- Upper of two plates that hold the four arms of a spraying drone. Datum: the drone's centre, x across, y aft.
- Arm clamps below, at 45, 135, 225 and 315 degrees. Each has M4 bolts 85 and 125 mm out, 24 mm either side of the arm's line, and M3 locating screws on the line at the same distances.
- Six posts below take M3 screws at (0, ±157) and (±129, ±22).
- An electronics deck lies on top, held by M3 screws from above at (±62, ±16).
- An eight-sided circuit board below must lift out once the deck is off. It is 100 mm across its sides and 104 mm across its diagonal faces, where sockets reach 59 mm from the centre.
- Leads rise about 90 mm in front of and behind the centre.
- Canopy inside: ±135 mm in x, ±163 mm in y, 158 mm to its diagonal faces.
- At peak lift each arm pushes inward with 1.84 kN through its four bolts.
- Damp air. 200 a year.

The plate is flat and full of holes, so I laser it from 2 mm aluminium 6061-T6 and anodise it. No tool is needed. Each M4 bolt brings 1,840 / 4 = 460 N, which is 58 MPa on a 4 × 2 mm bearing area.

The outline follows the canopy at 268 × 324 mm, a little over 1 mm inside it. A 106 mm square hatch passes the board with 3 mm to spare on each side. Its corners have a 20 mm radius, because the arms' push has to flow round them.

Windows of 70 × 60 mm in front and behind let the leads up. Two more at the sides, 36 × 56 mm, save about 11 g each.

A thread cut in 2 mm would give the deck screws only four turns. Those holes are therefore for pressed-in M3 nuts. They are 4.25 mm, with a tolerance of +0.08 and nothing below. The nut's shank measures up to 4.22 mm, so a 4.2 mm hole would be 0.02 mm too small to let it in. The other holes are plain clearance, 4.5 and 3.4 mm.

The part in CadQuery (millimetres):

```python
"""Top plate."""

import math
import cadquery as cq

ARM_ANGLES = (45, 135, 225, 315)
CLEAR = {3: 3.4, 4: 4.5, 5: 5.5, 6: 6.6}
CLINCH_HOLE = 4.25  # self-clinching nut M3, tolerance +0.08/0
BODY_X, BODY_Y, BODY_FACET, BODY_CORNER = 140, 168, 163, 24
PLATE_T = 2
TOP_PLATE_IN = 6
WINDOW_R = 8
END_WINDOW, END_WINDOW_Y = (70, 60), 110
SIDE_WINDOW, SIDE_WINDOW_X = (36, 56), 102
HATCH = (106, 106, 20)  # the power board lifts out through it
CLAMP_RS = (85, 125)
CLAMP_BOLT_Y = 24
POST_SCREW_IN = 11
POST_Y = 22
POSTS = [(0, -BODY_Y, -90), (0, BODY_Y, 90), *[(s * BODY_X, y, 90 - 90 * s) for s in (1, -1) for y in (-POST_Y, POST_Y)]]
DECK_SCREWS = [(x, y) for x in (-62, 62) for y in (-16, 16)]


def polar(r, angle):
    return r * math.cos(math.radians(angle)), r * math.sin(math.radians(angle))


def rounded_blocks(width, height, radius, places=((0, 0),)):
    """Blocks of the plate's thickness with rounded upright edges."""
    return cq.Workplane("XY").pushPoints(places).rect(width, height).extrude(PLATE_T).edges("|Z").fillet(radius)


def body_blank(inset):
    """The eight-sided plan of the body, drawn in by inset."""
    x, y, both = BODY_X - inset, BODY_Y - inset, (BODY_FACET - inset) * math.sqrt(2)
    return (
        cq.Workplane("XY")
        .rect(2 * x, 2 * y)
        .extrude(PLATE_T)
        .edges("|Z")
        .chamfer(x + y - both)
        .edges("|Z")
        .fillet(BODY_CORNER - inset)
    )


def on_arms(points):
    """Points given along and across one arm, for all four arms."""
    places = []
    for a in ARM_ANGLES:
        c, s = polar(1, a)
        places += [(u * c - v * s, u * s + v * c) for u, v in points]
    return places


CLAMP_BOLTS = on_arms([(r, y) for r in CLAMP_RS for y in (-CLAMP_BOLT_Y, CLAMP_BOLT_Y)])
LOCATE_SCREWS = on_arms([(r, 0) for r in CLAMP_RS])
POST_SCREWS = [(x - polar(POST_SCREW_IN, a)[0], y - polar(POST_SCREW_IN, a)[1]) for x, y, a in POSTS]

plate = (
    body_blank(TOP_PLATE_IN)
    .cut(rounded_blocks(*HATCH))
    .cut(rounded_blocks(*END_WINDOW, WINDOW_R, [(0, -END_WINDOW_Y), (0, END_WINDOW_Y)]))
    .cut(rounded_blocks(*SIDE_WINDOW, WINDOW_R, [(-SIDE_WINDOW_X, 0), (SIDE_WINDOW_X, 0)]))
)
for places, d in ((CLAMP_BOLTS, CLEAR[4]), (POST_SCREWS + LOCATE_SCREWS, CLEAR[3]), (DECK_SCREWS, CLINCH_HOLE)):
    plate = plate.faces(">Z").workplane(origin=(0, 0, PLATE_T)).pushPoints(places).hole(d)

result = plate
```
